Design the driven pulley for a robot's forearm roll, 1,000 a year. It needs 30 teeth for a 3GT belt 6 mm wide; the driving pulley has 24 teeth and a guide rim on its motor side.

The shaft is a hollow steel tube, 20 mm outside and 17 mm inside, with cables running through it. Its outside is turned 0.03 mm under size, so that a 20 mm bore slides on. It comes out of a seal boss; measure from the boss's face. The belt lies between 7.5 and 13.5 mm, and the shaft ends at 14 mm. The motor is on the belt's far side from the boss, and the driving pulley's rim lies between 14 and 15 mm. A flat 0.5 mm deep and 5 mm long is centred at 3.5 mm. The pulley must not rub on the boss. Peak torque is 0.5 N m in both directions. It runs dry, inside a closed housing.

The shaft's wall is only 1.5 mm, too thin for a keyway, so the drive goes through the flat. An M3 set screw sits in a hub beside the belt, 2.5 mm from the hub's end, and meets the flat's middle when the pulley stands 1 mm off the boss. At 10 mm radius, 0.5 N m is only 50 N. The hub is 27 mm across, which gives the screw 3.5 mm of thread and lets a 4 mm screw end flush.

The pulley is turned from 6061 bar, its tooth gaps are milled, and it is anodised against belt wear. After the 5 mm hub comes a 1 mm guide rim, 32 mm across, then 7 mm of teeth for the 6 mm belt. One rim is enough, since the driving pulley guides the belt's other edge. Under the tooth gaps 2.7 mm of metal remains round the bore.

The part in CadQuery (millimetres):

```python
"""Driven pulley for the forearm's roll (J4). z = 0 is the hub's end, 1 mm off the boss's face, and z points away from the boss."""

import math
import cadquery as cq

BELT_PITCH = 3
CORD_DEPTH = 0.38
GROOVE_D = 2
GROOVE_DEPTH = 1.2
EASE_D, EASE_DEPTH = 2.5, 0.7  # a second, shallow cut that eases the tooth tips
RIM, RIM_RISE = 1, 2.2
teeth, bore, hub_d, hub, face, screw_at = 30, 20, 27, 5, 7, 2.5
screw_d = 3
edge = 0.3

# Diameter, start and end of the pulley's teeth
tip_d = 2 * (teeth * BELT_PITCH / math.tau - CORD_DEPTH)
start = hub + RIM
end = start + face
rim_d = round(tip_d + 2 * RIM_RISE)

# Hub, guide rim and tooth face, in that order along z: points (radius, z) with the edges chamfered
outside = [
    (hub_d / 2 - edge, 0), (hub_d / 2, edge), (hub_d / 2, hub),
    (rim_d / 2 - edge, hub), (rim_d / 2, hub + edge),
    (rim_d / 2, start - edge), (rim_d / 2 - edge, start),
    (tip_d / 2, start), (tip_d / 2, end - edge), (tip_d / 2 - edge, end),
]
inside = [(bore / 2 + edge, 0), (bore / 2, edge), (bore / 2, end - edge), (bore / 2 + edge, end)]
wheel = (
    cq.Workplane("XZ")
    .polyline(outside + inside[::-1])
    .close()
    .revolve(360, (0, 0), (0, 1))
)

set_screw_hole = (
    cq.Workplane("YZ", origin=(bore / 2 - 1, 0, screw_at))
    .circle(screw_d / 2)
    .extrude(hub_d / 2 - (bore / 2 - 1))
)
wheel = wheel.cut(set_screw_hole)

# Tooth gaps
for d, depth in ((GROOVE_D, GROOVE_DEPTH), (EASE_D, EASE_DEPTH)):
    gaps = (
        cq.Workplane("XY", origin=(0, 0, start))
        .polarArray((tip_d + d) / 2 - depth, 180 / teeth, 360, teeth)
        .circle(d / 2)
        .extrude(face)
    )
    wheel = wheel.cut(gaps)

result = wheel
```
